The output bearing of a robot joint, a crossed roller bearing of 50 × 80 × 13 mm, has to be held down in its housing by its outer ring, whose inner edge is 65 mm across. The ring stands 0.1 mm proud of the housing's face. The housing has six M3 threads on an 87 mm circle round it. The same part holds a lip seal, 56 × 66 × 4 mm, that runs on the turning hub. Measured from the bearing's face, a plate that turns with the output passes 7 mm above, and a 94 mm bore turns round the outside. The arm can tilt the bearing with about 110 Nm. Each station has eight such joints, so 400 are needed a year.

This is a flat ring, turned from 6061 and drilled. Its 66 mm bore is the seal's seat, and it is also just wider than the bearing's inner ring, so only the outer ring is pressed. The outside is 93 mm, which leaves 0.5 mm to the bore that turns round it and still covers the M3 heads.

The thickness is 4 mm, the seal's own width. With button heads of 1.65 mm the stack is 5.65 mm high and stays 1.35 mm clear of the turning plate. Socket heads of 3 mm would leave nothing.

Six 3.4 mm holes lie on the 87 mm circle. A tilt of 110 Nm loads the worst screw with about 4 × 110 / (6 × 0.087) = 840 N, which a tightened M3 bears. Because the bearing stands 0.1 mm proud, the screws clamp the bearing and not the housing's face. Edges are broken by 0.3 mm so that the seal goes in uncut.

The model, in CadQuery:

```python
"""Large retainer."""

import cadquery as cq

seal_r = 33
retainer_r = 43.5
RETAINER_T = 4
CLEAR = {3: 3.4}

result = (
    cq.Workplane("XY")
    .circle(retainer_r + 3)
    .circle(seal_r)
    .extrude(RETAINER_T)
    .edges("%CIRCLE")
    .chamfer(0.3)
    .faces(">Z")
    .workplane(origin=(0, 0, RETAINER_T))
    .polarArray(retainer_r, 0, 360, 6)
    .hole(CLEAR[3])
)
```
